Two of these fixed hinge halves carry the inner glass door of an incubator on its front frame.

- The datum is the hinge pin's axis, upright and 16 mm in front of the frame. The pin is 4 mm thick, with grooves round its middle that grip a plain drilled hole, and must sit tight in this part.
- The moving half is a fork with an 18.4 mm high gap. The gap's closed end is 5 mm from the axis and swings round it by 93°. The fork's arms reach 4.5 mm past the axis on the outboard side and hide whatever lies behind them.
- The frame offers two M4 threads, 40 mm apart, 10.5 mm outboard of the axis. The door is already pinned when it is mounted.
- On the frame, a silicone seal ends 6 mm inboard of the axis. Another lands 20 mm outboard.
- Each hinge takes 53 N sideways and up to 50 N downward.
- Damp air, ethanol, up to 180 °C.
- Make 3,000 a year.

A foot and a post in one piece suit die casting at 3,000 a year, and aluminium A380 is still strong enough at 180 °C. Post, foot and screw holes all point the way the die opens, with draft. Only the 4 mm pin hole runs across, so it is drilled.

The post is 18 mm high at its root and fits the 18.4 mm fork. Its top edges are rounded R3.5. Left square, they would stand 5.5 mm from the pin's axis and catch the fork, whose closed end passes at 5 mm.

The foot is 3 mm thick and 54 mm high, and runs from 5 mm inboard to 16 mm outboard, between the two seals. The screw heads clear the fork's arms by 2 mm, so a driver reaches them with the door pinned on.

Where the post meets the foot, 53 N at 13 mm gives 690 N·mm / 195 mm³ = 3.5 MPa. The weight adds under 2 MPa. Powder coat protects the casting from damp. It must be a silicone-based grade rated for 180 °C, as ordinary polyester powder yellows and ages at that heat.

CAD program (OpenSCAD, mm):

```openscad
// Hinge eye. The origin is on the frame's face, straight behind the pin's axis,
// which runs along y at z = 16. x points outboard, z away from the frame.

$fn = 96;

CLEAR = 4.8;  // for M4
PIVOT_Y = -16;
LEAF_H = 55;
EYE_H = 18;
EYE_T = 3;
EYE_SCREW_X = 10.5;
EYE_SCREW_PITCH = 40;
PIN = 4;

LEAF_W = 21;
LEAF_X = 5.5;
LEAF_R = 2;
LEAF_TAPER = 2;
EYE_W = 8.2;
EYE_TOP = 4 - PIVOT_Y;
EYE_TAPER = 1;
EYE_R = 3.5;

drilled = true;
eps = 0.01;

// Plate with rounded corners and drafted sides
module leaf() {
    hull()
        for (x = [-1, 1], y = [-1, 1])
            translate([LEAF_X + x * (LEAF_W / 2 - LEAF_R), y * ((LEAF_H - 1) / 2 - LEAF_R), 0])
                cylinder(r1 = LEAF_R, r2 = LEAF_R - EYE_T * tan(LEAF_TAPER), h = EYE_T);
}

// Drafted block, its top rounded across x
module eye() {
    draft = EYE_TOP * tan(EYE_TAPER);
    round_x = EYE_W / 2 - draft - EYE_R / tan(45 + EYE_TAPER / 2);

    intersection() {
        rotate([90, 0, 0])
            linear_extrude(EYE_H + 2, center = true)
                hull() {
                    polygon([[-EYE_W / 2, 0], [EYE_W / 2, 0], [0, EYE_TOP - EYE_R]]);
                    for (x = [-round_x, round_x])
                        translate([x, EYE_TOP - EYE_R])
                            circle(EYE_R);
                }
        rotate([90, 0, 90])
            linear_extrude(EYE_W + 2, center = true)
                polygon([
                    [-EYE_H / 2, 0],
                    [EYE_H / 2, 0],
                    [EYE_H / 2 - draft, EYE_TOP],
                    [-EYE_H / 2 + draft, EYE_TOP]
                ]);
    }
}

difference() {
    union() {
        leaf();
        eye();
    }
    for (y = [-1, 1])
        translate([EYE_SCREW_X, y * EYE_SCREW_PITCH / 2, -eps])
            cylinder(d1 = CLEAR, d2 = CLEAR + 0.2, h = EYE_T + 2 * eps);
    if (drilled)
        translate([0, 0, -PIVOT_Y])
            rotate([90, 0, 0])
                cylinder(d = PIN, h = 2 * EYE_H, center = true);
}
```
